- Job: the left half of a folding floor stand for an oud. It carries half of a 1.2 kg instrument, about 6 N, plus knocks.
- Datum: the inner face; x to the rear, y up from the floor.
- The padded edge under the bowl and behind the neck runs through (-17, 165), (0, 120), (111, 98.5), (248, 207), (248, 450), (183, 640) and (199, 679), with rounded corners. The bowl must not slide off forward.
- Two bought 40 mm hinges sit 80 mm apart on a straight rear edge. It is centred on (263.5, 613) and falls to the rear at 51 degrees. Each takes two 4 x 30 wood screws, 25 mm apart, 7.5 mm outward of the inner face.
- A 4 mm cord passes through at (130, 81).
- In use the frame is splayed 8.3 degrees. Folded, it must fit 750 x 500 mm.
- 300 a year, used indoors.

The frame has to turn from leg to cradle to upright, so any solid board would have short grain somewhere along it. I rout it in one piece from plywood, which is strong both ways in its plane.

The hinge screws set the thickness. They lie 7.5 mm from the inner face, so 15 mm puts them in the middle, with 5.5 mm of wood on either side of a 4 mm screw. Pilot holes of 3 mm, 27 mm deep, keep the plies from splitting.

The front end of the cradle turns up into a tip that stops the bowl. The upright is about 39 mm wide, ample for 6 N and stiff in the hand. Separate front and rear feet stand well outside the cradle, so the load falls between them. The cord's hole is 5 mm, for an easy pass. Both outer edges are rounded to 1.5 mm for handling. The outline is about 680 mm high and 420 mm deep, inside the folded limit.

CAD program (CadQuery, mm):

```python
"""Left frame. Front leg, cradle, upright and rear leg in one piece of plywood; inner face on z = 0."""

import math
import cadquery as cq

TOE = 10
SPLAY = 8.3
STANCE = 139
FRAME_T = 15
FRAME_R = 1.5
CRADLE = [(-26, 138, 0), (-17, 165, 6), (0, 120, 8), (111, 98.5, 125), (248, 207, 160), (248, 450, 500), (183, 640, 30), (199, 679, 0)]  # x, y, radius
FRAME_BACK = [(286, 470, 300), (288, 180, 400), (350, 0, 8), (318, 0, 8), (268, 70, 80), (130, 66, 400), (-10, 94, 22), (-47, 0, 8), (-77, 0, 8)]
HINGE_EDGE = [(-75, 12), (75, 25)]  # the ends of the edge that takes the hinges: along it, and radius
HINGE_Z, HINGE_PITCH, PILOT_D, PILOT_L = 609, 80, 3, 27  # two friction hinges on one axis
KNUCKLE = 11
HINGE_HOLES = 25
CORD_AT = (130, 81)
CORD_HOLE = 5


def sin(degrees):
    return math.sin(math.radians(degrees))


def cos(degrees):
    return math.cos(math.radians(degrees))


def frame_place(side):
    """The inner face of a frame, toed in to the rear and splayed, with its rounded feet on the floor."""
    sink = FRAME_R * (sin(SPLAY) + cos(SPLAY) - 1)
    return (
        cq.Location((side * STANCE, 0, -sink))
        * cq.Location((0, 0, 0), (0, 0, 1), side * TOE)
        * cq.Location((0, 0, 0), (0, 1, 0), -side * SPLAY)
        * cq.Plane.named("YZ").location
    )


def hinge_seat(side):
    """The back edge of a frame's head, under the hinges' axis: y down the pins, z out of the wood."""
    face = cq.Plane(frame_place(side))
    across = face.zDir
    middle = face.origin + across * (side * (FRAME_T - HINGE_HOLES) / 2)  # the screws lie in the middle of the plywood
    y = middle.y + (across.x * middle.x - across.z * (HINGE_Z - middle.z)) / across.y
    pins = across.cross(cq.Vector(1, 0, 0)) * -side
    seat = cq.Plane(origin=(0, y, HINGE_Z), xDir=across, normal=pins.cross(across))
    return seat.location * cq.Location((0, 0, -KNUCKLE / 2))


def frame_outline(seat):
    head = [(*(seat * cq.Location((0, along, 0))).toTuple()[0][:2], radius) for along, radius in HINGE_EDGE]
    corners = [*CRADLE, *head, *FRAME_BACK]
    points = [cq.Vector(x, y, 0) for x, y, _ in corners]
    outline = cq.Workplane("XY").moveTo(*corners[0][:2])
    for i in range(1, len(corners)):
        corner, radius = points[i], corners[i][2]
        if radius == 0:
            outline = outline.lineTo(corner.x, corner.y)
            continue
        arriving = (corner - points[i - 1]).normalized()
        leaving = (points[(i + 1) % len(points)] - corner).normalized()
        reach = radius * math.tan(arriving.getAngle(leaving) / 2)
        start = corner - arriving * reach
        end = corner + leaving * reach
        outline = outline.lineTo(start.x, start.y).tangentArcPoint((end.x, end.y), relative=False)
    return outline.close()


side = -1

seat = frame_place(side).inverse * hinge_seat(side)

# Where the hinges' screws enter the frame
hinge_holes = [
    (side * HINGE_HOLES / 2, leaf * HINGE_PITCH / 2 + end * HINGE_HOLES / 2)
    for leaf in (-1, 1)
    for end in (-1, 1)
]

result = (
    frame_outline(seat)
    .extrude(side * FRAME_T)
    .faces("|Z")
    .edges()
    .fillet(FRAME_R)
    .copyWorkplane(cq.Workplane("XY"))
    .pushPoints([CORD_AT])
    .hole(CORD_HOLE)
    .copyWorkplane(cq.Workplane(cq.Plane(seat)))
    .pushPoints(hinge_holes)
    .hole(PILOT_D, PILOT_L)
)
```
